The front of a 72 kg indoor robot has touch-sensing panels, and pads that run across the seam between two of them. We need the pad for the outer panel. Seen from outside, the panel lies to the right of the seam. Measure from the panel's seam edge, and up from the pad's middle.

- The panel is flat, 99.8 mm wide and 3 mm thick, and moves separately from its neighbour. The two meet at an outward corner, turned 25° from each other, with a 4 mm gap between them.
- The neighbour's pad ends square at the seam. It is 54 mm high at the foot and 7 mm thick, with a bevelled edge and a 3.5 mm rim that stands 1.5 mm above its field. The two must look like one.
- The panel has an M3 thread 37.9 mm along and 11 mm down.
- In the lower of the pad's two places, a panel screw 10.9 mm along and 15.2 mm down must stay reachable with a 2.5 mm key; another, 88.9 mm along, stays uncovered.
- It takes knocks at a crawl.
- Two to a robot, 20 a year.

Because the two panels move apart, the pad stops square at the seam and carries the neighbour's section up to it: 54 mm high, 7 mm thick, with the field sunk to 5.5 mm. Rim and field run out open at that end, so they continue across the gap.

The other end is a half-oval nose. At 54 mm overall, the pad stops well short of the second panel screw. The sides lean in by 3.5 mm toward the face, so that they don't catch on furniture. The seam end can: as drawn its edges are square and sharp, and they stand proud when the neighbour is pushed in. All edges of that end but the one on the panel must be rounded by 1 mm before the pad is made. The neighbour's end needs the same: it stands proud in its turn, and the two must still match.

A countersunk M3 hole in the field meets the panel's thread; adhesive on the flat back holds the rest. A 3.5 mm hole lets the key through to the covered screw, so the panel comes off with its pad on. PA12, printed from powder, takes knocks and needs no mould for 20 a year.

The part in FreeCAD (millimetres):

```python
"""Short pad."""

import FreeCAD as App
import Part
from FreeCAD import Vector

THICK_PLATE = 9.53
CLEARANCE = {2: 2.4, 2.5: 2.9, 3: 3.4, 4: 4.5, 5: 5.5, 6: 6.6, 8: 9}
SINK = 2.24  # ISO 10642 head, in diameters
FACET_W = 104
PANEL_SCREW_IN = 13
BUMPER_SEAM = 4.2
FLOOR_Z, FRAME_Z = 87, 232
PANEL_SCREW_Z = (FLOOR_Z + THICK_PLATE / 2, FRAME_Z + THICK_PLATE / 2)
PAD_Z = (107, 183)
PAD_H = 54
PAD_T = 7
PAD_SHORT = 54
PAD_BEVEL, PAD_RIM, PAD_SCREW = 3.5, (3.5, 1.5), (12, -11)  # rim: width, height over the field; screw: from the middle of the panel and of the pad
UP = Vector(0, 0, 1)
DOWN = Vector(0, 0, -1)


def passing(at, along, m, depth, sunk=False):
    """A clearance hole, countersunk if asked."""
    r = CLEARANCE[m] / 2
    tool = Part.makeCylinder(r, depth, at, along)
    if sunk:
        head = SINK * m / 2
        tool = tool.fuse(Part.makeCone(head + 0.8, r, head + 0.8 - r, at - along * 0.8, along))
    return tool


BUMPER_W, PAD_FIELD = FACET_W - BUMPER_SEAM, PAD_T - PAD_RIM[1]
hand = 1
length = PAD_SHORT
nose = 30
screw_x = BUMPER_W / 2 - PAD_SCREW[0]

levels = []
for z, less in ((0, 0), (PAD_T * 0.4, 0.5), (PAD_T, PAD_BEVEL), (PAD_T, PAD_BEVEL + PAD_RIM[0]), (PAD_FIELD, PAD_BEVEL + PAD_RIM[0] + 0.5)):
    half, neck = PAD_H / 2 - less, length - nose
    corners = [Vector(neck, half, z), Vector(0, half, z), Vector(0, -half, z), Vector(neck, -half, z)]
    tip = neck + (nose - less) * 4 / 3
    curve = Part.BezierCurve()
    curve.setPoles([corners[3], Vector(tip, -half, z), Vector(tip, half, z), corners[0]])
    sides = [Part.LineSegment(a, b).toShape() for a, b in zip(corners, corners[1:])]
    levels.append(Part.Wire(sides + [curve.toShape()]))

piece = Part.makeLoft(levels[:3], True, True)
piece = piece.cut(Part.makeLoft(levels[3:], True, True)).removeSplitter()
keys = [Vector(x - BUMPER_SEAM / 2, hand * (PANEL_SCREW_Z[0] - PAD_Z[0]), 0) for x in (PANEL_SCREW_IN, FACET_W - PANEL_SCREW_IN) if x < length]
for p in keys:
    piece = piece.cut(Part.makeCylinder(3.5 / 2, PAD_T, p, UP))  # a key reaches the panel's screws through these
piece = piece.cut(passing(Vector(screw_x, hand * PAD_SCREW[1], PAD_FIELD), DOWN, 3, PAD_FIELD, True))

result = piece.removeSplitter()
Part.show(result)
```
